On one side of a robot's wrist, this part both turns the tilting tool housing and carries it. All levels are from the wrist's middle plane, along the tilt axis. The housing's face is at 36 mm, with a 20 mm centring bore 4 mm deep. A seal lip runs on a 50 mm diameter from 38.5 to 42.5 mm, and a bearing of 50 mm bore sits from 43 to 50 mm. The driving gear has 40 teeth of module 1.5 without shift, 90 mm away, from 52.5 to 60.5 mm. The cover's wall is at 62.5 mm, and it leaves a radius of 62.5 mm. Peak torque is 140 N m both ways, in grease. Yearly need: 1,000.

Gear and trunnion are one piece, so no joint between them has to carry the 140 N m. Ninety millimetres to a 40-tooth mate gives 80 teeth, 123 mm over the tips. The teeth carry 140 / 0.06 = 2.3 kN on an 8 mm face, hence case-hardened 16MnCr5. The piece is turned and hobbed, and its flanks are ground after hardening.

The 50 mm journal serves both seal and bearing, and a 55 mm shoulder locates the bearing. A 20 mm spigot centres the part in the housing.

The journal has to enter the seal from the gear's side. A 0.5 mm chamfer would leave 49 mm at its end, which can catch and fold the lip. The end therefore has a smooth lead-in at 30° to the axis, from 36 to 38.5 mm, which brings it down to 47.1 mm and leaves the full 50 mm under the seal.

Six M6 screws of class 12.9 on a 35 mm circle hold it. Tightened to 15 N m they grip 6 × 12.5 kN × 0.12 = 9 kN, against 140 / 0.0175 = 8 kN. That margin is thin, so three blind 6 mm holes take spring pins as well. The screw heads sink below the gear's face and clear the cover.

The model, in build123d:

```python
"""Tilt gear."""

import math
from collections import namedtuple
from build123d import *

def polar(radius, angle, about=(0, 0)):
    return (about[0] + radius * math.cos(math.radians(angle)), about[1] + radius * math.sin(math.radians(angle)))


def ring(circle, count, first=0, about=(0, 0)):
    return [polar(circle / 2, first + 360 * k / count, about) for k in range(count)]


Round = namedtuple("Round", "start outside inside", defaults=[()])
Cone = namedtuple("Cone", "d end")  # a step that slopes from the diameter before it
Teeth = namedtuple("Teeth", "module count shift start end")
Facing = namedtuple("Facing", "side level outline width")
Bore = namedtuple("Bore", "side level spots d depth cored fit over", defaults=[0, False, 0])
Drill = namedtuple("Drill", "side level spots d depth ream", defaults=[False])
Tap = namedtuple("Tap", "side level spots d depth")
Slot = namedtuple("Slot", "side level ends width depth")
Pocket = namedtuple("Pocket", "side level outline depth")
Notch = namedtuple("Notch", "side level angles depth waist reach")  # 60 degrees wide at the waist, with flanks of 45 degrees
Groove = namedtuple("Groove", "side level at d width depth")
Tang = namedtuple("Tang", "d flats start end runout", defaults=[5])


def tip(teeth):
    return teeth.module * (teeth.count + 2 + 2 * teeth.shift)


STOCK = 3
LEAD_IN = 0.5
BACKLASH = 0.015
PITCH = {3: 0.5, 4: 0.7, 5: 0.8, 6: 1, 8: 1.25, 10: 1}  # coarse threads, except M10 x 1, which is fine
CLEAR = {3: 3.4, 4: 4.5, 5: 5.5, 6: 6.6, 8: 9}
TILT_TEETH = Teeth(1.5, 80, 0, 52.5, 60.5)
WRIST_HALF = 50
TILT_HALF = 36
TILT_GEAR = Round(TILT_HALF - 3, [(20 - 0.04, TILT_HALF), (47.1, TILT_HALF), Cone(50, TILT_HALF + 2.5), (50, WRIST_HALF), (55, TILT_TEETH.start), (tip(TILT_TEETH), TILT_TEETH.end)])  # the cone opens the seal's lip, and is smooth
TILT_CIRCLE = 35
TILT_SPOTS = ring(TILT_CIRCLE, 6, 30)
TILT_PINS, TILT_PIN = ring(TILT_CIRCLE, 3, 60), (6, 16)  # spring pins key the gear to the tilt housing
TILT_GEAR_CUTS = [Bore("+Z", TILT_TEETH.end, TILT_SPOTS, 11, 7.5), Drill("+Z", 53, TILT_SPOTS, CLEAR[6], 18), Drill("-Z", TILT_HALF, TILT_PINS, TILT_PIN[0], TILT_PIN[1] / 2 + 1)]
TANG_PLAY = 0.02
PLANES = {"X": Plane.YZ, "Y": Plane.XZ, "Z": Plane.XY}
SENSE = {"X": 1, "Y": -1, "Z": 1}


def spot(axis, level, at):
    return PLANES[axis].from_local_coords((*at, level * SENSE[axis]))


def outward(side):
    return spot(side[1], int(side[0] + "1"), (0, 0))


def belt(circles):
    """For each circle of an outline: centre, radius, the angle at which the belt meets it, and how far it wraps."""
    leaves = [math.degrees(math.atan2(b[1] - a[1], b[0] - a[0]) - math.acos((a[2] - b[2]) / math.dist(a[:2], b[:2]))) for a, b in zip(circles, circles[1:] + circles[:1])]
    return [(c[:2], c[2], meets, (goes - meets) % 360 if c[2] > 0 else -((meets - goes) % 360)) for c, meets, goes in zip(circles, leaves[-1:] + leaves, leaves)]


def outline(circles, grow=0):
    arcs = [[polar(r + grow, meets + wrap * k / 2, at) for k in range(3)] for at, r, meets, wrap in belt(circles)]
    return Face(Wire([edge for arc, after in zip(arcs, arcs[1:] + arcs[:1]) for edge in (Edge.make_three_point_arc(*arc), Edge.make_line(arc[2], after[0]))]))


def rounded_path(points):
    """Lines through points (u, v) or (u, v, radius of that corner)."""
    edges, here = [], Vector(points[0][:2])
    for before, corner, after in zip(points, points[1:], [*points[2:], None]):
        at = Vector(corner[:2])
        if len(corner) == 2:
            edges.append(Edge.make_line(here, at))
            here = at
            continue
        back, on = (Vector(before[:2]) - at).normalized(), (Vector(after[:2]) - at).normalized()
        half = math.acos(back.dot(on)) / 2
        leg = corner[2] / math.tan(half)
        edges += [Edge.make_line(here, at + back * leg), Edge.make_three_point_arc(at + back * leg, at + (back + on).normalized() * corner[2] * (1 / math.sin(half) - 1), at + on * leg)]
        here = at + on * leg
    return edges


def swept(axis, circles, profile):
    """A drafted body: a profile of (offset, level, corner radius) led round an outline."""
    profile = [(p[0], p[1] * SENSE[axis], *p[2:]) for p in profile]
    edges, rim = rounded_path(profile), belt(circles)
    path = [e for k, e in enumerate(edges) if 0 < k < len(edges) - 1 or abs((e @ 0).Y - (e @ 1).Y) > 1e-6]
    faces = [outline(circles, p.X).translate((0, 0, p.Y)) for p in (path[0] @ 0, path[-1] @ 1)]
    for (at, r, meets, wrap), (next_at, next_r, leaves, _) in zip(rim, rim[1:] + rim[:1]):
        first, last = (Plane(polar(r, a, at), polar(1, a), polar(1, a - 90)) for a in (meets, leaves))
        faces += [Face.revolve(first * edge, abs(wrap), Axis((*at, 0), (0, 0, wrap))) for edge in path]
        faces += [Face.extrude(last * edge, Vector(polar(next_r, leaves, next_at)) - last.origin) for edge in path]
    return PLANES[axis] * Solid(Shell(faces))


def revolved(axis, section, at=(0, 0)):
    """A closed section of (radius, level, corner radius) turned about an axis."""
    section = [(p[0], p[1] * SENSE[axis], *p[2:]) for p in section]
    return PLANES[axis] * (Pos(*at) * Solid.revolve(Plane.XZ * Face(Wire(rounded_path([*section, section[0]]))), 360, Axis.Z))


def boss(axis, at, *profile):
    return revolved(axis, [(0, profile[0][1]), *profile, (0, profile[-1][1])], at)


def barrel(axis, at, d, start, end):
    return boss(axis, at, (d / 2, start), (d / 2, end))


def prism(axis, circles, start, end, grow=0):
    return swept(axis, circles, [(grow, start), (grow, end)])


def pilot_depth(cut):
    """How deep the drill goes before a tap or reamer."""
    return cut.depth + (2 * PITCH[cut.d] if isinstance(cut, Tap) else 1 if cut.ream else 0)


def pilot_size(cut):
    return round(cut.d - (PITCH[cut.d] if isinstance(cut, Tap) else 0.2 if cut.ream else 0), 1)


def notch_corners(cut, angle, inset):
    apex = polar(2 * inset, angle)
    return [polar(cut.reach - 2 * inset, angle - 30, apex), apex, polar(cut.reach - 2 * inset, angle + 30, apex)]


def machine(cuts):
    """Takes machined faces, seats and holes from the part that is being built."""
    for cut in cuts:
        if isinstance(cut, Tang):
            with Locations(*[(0, s * (cut.flats + cut.d - TANG_PLAY) / 2, cut.start) for s in (1, -1)]):
                Box(cut.d, cut.d, 2 * abs(cut.end - cut.start), mode=Mode.SUBTRACT)
            if cut.runout:
                add([barrel("X", (s * ((cut.flats - TANG_PLAY) / 2 + cut.runout), cut.end), 2 * cut.runout, -cut.d, cut.d) for s in (1, -1)], mode=Mode.SUBTRACT)
            continue
        axis, up = cut.side[1], int(cut.side[0] + "1")
        if isinstance(cut, Facing):
            band = outline(cut.outline, 2)
            if 0 < cut.width < min(r for _, _, r in cut.outline):
                band = Face(band.outer_wire(), [outline(cut.outline, -cut.width).outer_wire()])
            extrude(PLANES[axis].offset(cut.level * SENSE[axis]) * band, STOCK + 1, outward(cut.side), mode=Mode.SUBTRACT)
            continue
        if isinstance(cut, Slot):
            add(prism(axis, [(*at, cut.width / 2) for at in cut.ends], cut.level + up, cut.level - up * cut.depth), mode=Mode.SUBTRACT)
            continue
        if isinstance(cut, Pocket):
            add(prism(axis, cut.outline, cut.level + up, cut.level - up * cut.depth), mode=Mode.SUBTRACT)
            continue
        if isinstance(cut, Notch):
            add([Solid.make_loft([Wire.make_polygon([(*at, z) for at in notch_corners(cut, angle, cut.waist - z)]) for z in (cut.level - cut.depth, cut.level + 0.5)], True) for angle in cut.angles], mode=Mode.SUBTRACT)
            continue
        r = cut.d / 2
        if isinstance(cut, Groove):
            add(revolved(axis, [(r + u * cut.width / 2, cut.level + up * v) for u, v in ((-1, 1), (1, 1), (1, -cut.depth), (-1, -cut.depth))], cut.at), mode=Mode.SUBTRACT)
            continue
        if isinstance(cut, Bore):
            mouth = [(r + LEAD_IN, cut.over + 0.5), (r + LEAD_IN, 0), (r, -LEAD_IN)] if cut.fit else [(r, cut.over + 0.5)]
            section = [(0, cut.over + 0.5), *mouth, (r, -cut.depth), (0, -cut.depth)]
        else:
            core, deep = pilot_size(cut) / 2, pilot_depth(cut)
            section = [(0, 0.5), (r, 0.5), (r, -cut.depth), *([(core, -cut.depth), (core, -deep)] if core < r else []), (0, -deep - 0.6 * core)]
        add([revolved(axis, [(u, cut.level + up * v) for u, v in section], at) for at in cut.spots], mode=Mode.SUBTRACT)


def contour(start, steps):
    begins = [start, *(s[1] for s in steps)]
    return list(dict.fromkeys((step[0], z) for step, begin in zip(steps, begins) for z in (begin, step[1])[isinstance(step, Cone):]))


def broken(outside, inside):
    """The two contours (diameter, z) of a turned piece, with a lead-in on every square outside corner."""
    loop, sides = [*outside, *inside[::-1]], ([], [])
    for k, (d, z) in enumerate(loop):
        back, on = (Vector((p[0] - d) / 2, p[1] - z) for p in (loop[k - 1], loop[(k + 1) % len(loop)]))
        size = min(LEAD_IN, 0.4 * back.length, 0.4 * on.length)
        square = d > 0 and on.normalized().cross(back.normalized()).Z > 0.999
        sides[k >= len(outside)].extend([(round(d + 2 * v.X * size / v.length, 3), round(z + v.Y * size / v.length, 3)) for v in (back, on)] if square else [(d, z)])
    return sides[0], sides[1][::-1]


def contours(sizes):
    return contour(sizes.start, sizes.outside), contour(sizes.start, sizes.inside or [(0, sizes.outside[-1][1])])


def tooth_gap(module, count, shift=0):
    """The room between two involute teeth of 20 degrees, lying on +x."""
    pitch, pressure = module * count / 2, math.radians(20)
    base, root, top = pitch * math.cos(pressure), pitch + module * (shift - 1.25), pitch + module * (shift + 1.04)
    involute = lambda a: math.tan(a) - a
    half = lambda r: math.degrees((math.pi / 2 - 2 * shift * math.tan(pressure) + BACKLASH / module) / count - involute(pressure) + involute(math.acos(min(base / r, 1))))
    low = max(base, root)
    flanks = [[polar(r, s * half(r)) for r in (low + (top - low) * (k / 4) ** 1.5 for k in range(5))] for s in (-1, 1)]
    feet = [polar(root, s * half(low)) for s in (-1, 1)]
    curves = [Edge.make_spline([Vector(p) for p in f]) if count < 30 else Edge.make_three_point_arc(f[0], f[2], f[4]) for f in flanks]
    radial = [Edge.make_line(foot, f[0]) for foot, f in zip(feet, flanks) if root < base]
    return Wire([*curves, *radial, Edge.make_line(*feet), Edge.make_three_point_arc(flanks[0][-1], (top + 0.3 * module, 0), flanks[1][-1])])


def turned(outside, inside, cuts=(), teeth=None):
    """A turned piece along z, with its holes and its teeth; a tooth lies on +x."""
    outside, inside = broken(outside, inside)
    with BuildPart() as piece:
        with BuildSketch(Plane.XZ):
            Polygon(*[(d / 2, z) for d, z in outside + inside[::-1]], align=None)
        revolve(axis=Axis.Z)
        machine(cuts)
        if teeth:
            gap = Solid.extrude(Face(tooth_gap(*teeth[:3])).translate((0, 0, teeth.start - 0.5)), (0, 0, teeth.end - teeth.start + 1))
            with PolarLocations(0, teeth.count, 180 / teeth.count):
                add(gap, mode=Mode.SUBTRACT)
    return piece.part


result = turned(*contours(TILT_GEAR), TILT_GEAR_CUTS, TILT_TEETH)
```
